Cooling water at 3 bar and 25 °C has to reach the top of a hollow crucible shaft, which turns at up to 35 rpm, and this part leads it up the middle while the water returns around it. It stands still in a rotary union, in a socket of 19.16 mm bore and 20 mm length that is open to the supply below. Measured from the socket's lower end, the water passes a rotor of 30 mm bore between 55 and 145 mm, then the shaft's 36 mm bore, which ends blind at 1,465 mm; one per machine makes 200 a year.

The part is a dip tube, 20 mm outside with a 1.5 mm wall, sawn to 1,457 mm and slotted at the top. In 316L it needs no coating against the water.

Its foot is ground to 19.2 mm over 20 mm and pressed into the socket with 0.04 mm of interference. The step left by the grinding lands on the socket's rim and sets the height.

The top ends 8 mm short of the shaft's blind end. Above the rim alone, water turns through 17 x π x 8 = 427 mm², more than the tube's own 227 mm², so the turn does not throttle it. The same 8 mm is a safeguard: if the press fit ever let go, the tube could rise only that far, and 12 mm would still sit in the socket. A plain flat end would then close on the shaft's blind end and shut off the cooling water. So two crossed slots, 8 mm wide and 8 mm deep, are milled across the top. They leave 4 x 8 x 8 = 256 mm² open even there, still more than the tube's own 227 mm².

At the tightest place, in the rotor, 5 mm remains all round. That leaves 393 mm² for the return and keeps the still tube off the turning parts.

CAD program (build123d, mm):

```python
"""Shaft tube. Stands in the water union, and does not turn. The end of the shaft's bore keeps it from leaving its seat"""

from math import radians, tan
from build123d import *

SHAFT_TUBE = (20, 1.5)
SHAFT_TUBE_SEAT = 19.2
SHAFT_TUBE_SLOT = (8, 8)  # width and depth
SPINDLE_TOP = 930
MOTOR_PLATE_Z = -365
UNION_WEB = (-110, -90)


def prism(sketch, a, b, axis="Z", mode=Mode.ADD):
    """Extrudes a sketch from a to b along an axis. It is drawn in (y, z) for X, (x, z) for Y and (x, y) for Z."""
    plane = {"X": Plane.YZ.offset(a), "Y": Plane.XZ.offset(-b), "Z": Plane.XY.offset(a)}[axis]
    extrude(plane * sketch, b - a, dir=plane.z_dir, mode=mode)


def outline(*corners):
    """A polygon; a third number rounds that corner."""
    points = [c[:2] for c in corners]
    clockwise = sum(p[0] * q[1] - q[0] * p[1] for p, q in zip(points, points[1:] + points[:1])) < 0
    with BuildSketch(mode=Mode.PRIVATE) as sketch:
        Polygon(*(points[::-1] if clockwise else points), align=None)
        for u, v, radius in (c for c in corners if len(c) == 3):
            fillet(sketch.vertices().sort_by_distance((u, v, 0))[0], radius)
    return sketch.sketch


def turned(*profile, mode=Mode.ADD):
    """Revolves a profile of (r, z) about z."""
    revolve(Plane.XZ * outline(*profile), Axis.Z, mode=mode)


def ring(outside, inside, a, b, mode=Mode.ADD):
    turned((inside / 2, a), (outside / 2, a), (outside / 2, b), (inside / 2, b), mode=mode)


def mitred(size, length, start, end):
    """Saws a bar that lies along z at 0 and at length; a mitre moves the cut by its tangent times x."""
    a, b = size * tan(radians(start)), size * tan(radians(end))
    prism(outline((-size, -a), (size, a), (size, length + b), (-size, length - b)), -size, size, "Y", Mode.INTERSECT)


def pipe(d, wall, length, start=0, end=0):
    over = d if start or end else 0
    ring(d, d - 2 * wall, -over, length + over)
    if over:
        mitred(d / 2 + 1, length, start, end)


top = SPINDLE_TOP + 52 - MOTOR_PLATE_Z - UNION_WEB[0]
half, floor = SHAFT_TUBE_SLOT[0] / 2, top - SHAFT_TUBE_SLOT[1]
with BuildPart() as part:
    pipe(*SHAFT_TUBE, top)
    ring(SHAFT_TUBE[0], SHAFT_TUBE_SEAT, 0, UNION_WEB[1] - UNION_WEB[0], Mode.SUBTRACT)  # ground, and pressed in up to its shoulder
    for axis in "XY":  # crossed slots, which let the water out even if the tube rises to the end of the shaft's bore
        prism(outline((-half, floor), (half, floor), (half, top), (-half, top)), -SHAFT_TUBE[0], SHAFT_TUBE[0], axis, Mode.SUBTRACT)

result = part.part
```
